This is the red ear on the side of a tin robot's head. It also helps to hold the two halves of the head together, because their seam runs vertically behind its centre.

Take the ear's centre on the head's flat side as datum. The head is 0.18 mm sheet. It offers two slots, each 0.66 mm wide and 1.8 mm high, centred 4.6 mm before and behind the seam. A tool can reach them from inside. A 0.4 mm ornamental wire comes down along the seam from above and enters the head 2.0 mm above the datum. The ear must cover that hole and let the wire in.

Loads are only those of handling. It lives indoors and must not rust. We need 60,000 a year.

A shallow cup in 0.18 mm DC01, blanked, drawn, tinned and painted red, covers the hole and ties the seam in one piece.

The cup is 8.2 mm across and 1.9 mm high with a 0.8 mm rounded rim, so it hides the wire's entry 2 mm from its centre. Two tabs, 1.6 mm wide, go through the head, one on each side of the seam, and fold toward each other by 0.9 mm. Folded, they tie the halves together.

A tab cannot fold cleanly from a round wall. Each therefore grows from a small lobe that stands 0.45 mm out of the cup and has a straight edge as wide as the tab.

At the top, a notch 0.7 mm wide and 0.7 mm high lets the 0.4 mm wire pass under the rim without lifting the ear.

The part in build123d (millimetres):

```python
"""Ear. The origin is its centre on the head's side; y points up and z out of the head."""

import math
from build123d import *

SIDES = (-1, 1)
TIN = 0.18
TAB_LAP = 1.2
FOLD_R = 0.1
SLOT_PLAY = 0.1
EAR_D = 8.2
EAR_H = 1.9
EAR_R = 0.8
LOBE_OUT, LOBE_W, LOBE_H, LOBE_R, LOBE_CORNER = 0.45, 2.6, 1, 0.45, 0.5
CAP_TAB_W, CAP_TAB_LAP = 1.6, 0.9
COIL_WIRE = 0.4


def polar(radius, angle, centre=(0, 0)):
    return (centre[0] + radius * math.cos(math.radians(angle)), centre[1] + radius * math.sin(math.radians(angle)))


def strip(start, heading, moves, thickness):
    """A bent strip seen on edge. A move is a straight length, or (angle to the left, radius of the middle line)."""
    at, way, sides = Vector(*start), Vector(*polar(1, heading)), ([], [])
    for move in moves:
        left = Vector(-way.Y, way.X)
        edges = (at + left * thickness / 2, at - left * thickness / 2)
        if isinstance(move, tuple):
            angle, radius = move
            centre = at + left * math.copysign(radius, angle)
            for side, edge in zip(sides, edges):
                side.append(Edge.make_three_point_arc(*(centre + (edge - centre).rotate(Axis.Z, angle * part) for part in (0, 0.5, 1))))
            at, way = centre + (at - centre).rotate(Axis.Z, angle), way.rotate(Axis.Z, angle)
        else:
            for side, edge in zip(sides, edges):
                side.append(Edge.make_line(edge, edge + way * move))
            at += way * move
    ends = [Edge.make_line(sides[0][k] @ u, sides[1][k] @ u) for k, u in ((0, 0), (-1, 1))]
    return Face(Wire([*sides[0], *sides[1], *ends]))


def unrolled(moves):
    return sum(math.radians(abs(move[0])) * move[1] if isinstance(move, tuple) else move for move in moves)


def tab(thickness, through, folded, lap=TAB_LAP, radius=FOLD_R):
    """A tab that runs along x through a sheet, and is folded toward y against its far face."""
    moves = [through - radius, (90, radius + thickness / 2), lap]
    return strip((0, 0), 0, moves if folded else [unrolled(moves)], thickness)


def tab_plane(root, along, fold):
    return Plane(root, x_dir=along, z_dir=Vector(along).cross(Vector(fold)))


def cap_form(diameter, height, radius, inset=0):
    """A round cap, mouth on z = 0, with a lobe for each of its tabs."""
    with BuildPart() as cap:
        with BuildSketch():
            RectangleRounded(diameter + 2 * (LOBE_OUT - inset), LOBE_W - 2 * inset, LOBE_CORNER - inset)
        extrude(amount=LOBE_H - inset)
        fillet(cap.faces().sort_by(Axis.Z)[-1].edges(), LOBE_R - inset)
        with BuildSketch(Plane.XZ) as half:
            Rectangle(diameter / 2 - inset, height - inset, align=Align.MIN)
            fillet(half.vertices().sort_by_distance((diameter, height))[0], radius - inset)
        revolve(axis=Axis.Z)
    return cap.part


def tabbed_cap(diameter, height, radius, through, folded):
    with BuildPart() as cap:
        add(cap_form(diameter, height, radius))
        add(cap_form(diameter, height, radius, TIN), mode=Mode.SUBTRACT)
        for side in SIDES:
            plane = tab_plane((side * (diameter / 2 + LOBE_OUT - TIN / 2), 0, 0), (0, 0, -1), (-side, 0, 0))
            extrude(plane * tab(TIN, through, folded, CAP_TAB_LAP), CAP_TAB_W / 2, both=True)
    return cap.part


EAR_NOTCH = COIL_WIRE + 3 * SLOT_PLAY
folded = True
pierced = True

with BuildPart() as ear:
    add(tabbed_cap(EAR_D, EAR_H, EAR_R, TIN, folded))
    if pierced:
        with BuildSketch(Plane.XZ):
            Rectangle(EAR_NOTCH, 2 * EAR_NOTCH)  # lets the ornamental wire in
        extrude(amount=-EAR_D, mode=Mode.SUBTRACT)

result = ear.part
```
